When our robot is shipped, a fork truck lifts it by two pockets, one on each side of the column. This is the piece by which a pocket meets the column. There are two per robot, so 600 a year, and the user takes them off after installation.

From the centre of the joint:
- The column has two milled upright pads, 40 × 106 mm, centred 65 mm left and right. Each has two M16 threads, 31 mm above and below the middle.
- Two upright steel ribs, 9.5 mm thick, carry the pocket. They meet the outer face 36 mm left and right, from 43 mm below to 53 mm above the middle.

The robot weighs 690 kg. Allow for twice its weight when the truck jolts: 6.8 kN upward on each pocket, acting 226 mm out from the pads.

The forks push up, so the load tries to tear the joint open at the bottom with 6.8 kN × 226 mm = 1,540 N m. Tipping about the pads' upper edge, each lower M16 screw pulls with about 8.5 kN, which is little for its size. The plate between screw and rib is the critical place.

From the screw's centre to the rib's face is 24 mm. With 58 mm of plate height working for each lower screw, 12.7 mm of mild steel sees about 130 MPa. A 9.5 mm plate would reach about 235 MPa, its yield point.

The piece is flat, laser cut to 174 × 116 mm with rounded corners, and covers both pads. Four 17.5 mm holes take the screws. Their heads stay 12 mm clear of the ribs, so a key fits. Mild steel welds easily to the ribs, and the pocket is painted after welding.

The part in FreeCAD (millimetres):

```python
"""Pocket plate."""

import FreeCAD as App
import Part
from FreeCAD import Vector

CLEAR = {3: 3.4, 4: 4.5, 5: 5.5, 6: 6.6, 8: 9, 10: 11, 12: 13.5, 14: 15.5, 16: 17.5}
PAD_X = 65
PAD_Z = (604, 666)
PAD_H = 106
POCKET_PLATE = 12.7


def make_pocket_plate():
    width, height = 2 * PAD_X + 44, PAD_H + 10
    plate = Part.makeBox(width, height, POCKET_PLATE, Vector(-width / 2, -height / 2, 0))
    corners = [e for e in plate.Edges if e.BoundBox.ZLength > POCKET_PLATE / 2]
    plate = plate.makeFillet(8, corners)

    middle = sum(PAD_Z) / 2
    holes = [
        Part.makeCylinder(CLEAR[16] / 2, POCKET_PLATE + 2, Vector(way * PAD_X, z - middle, -1))
        for way in (1, -1)
        for z in PAD_Z
    ]
    return plate.cut(holes)


result = make_pocket_plate()
Part.show(result)
```
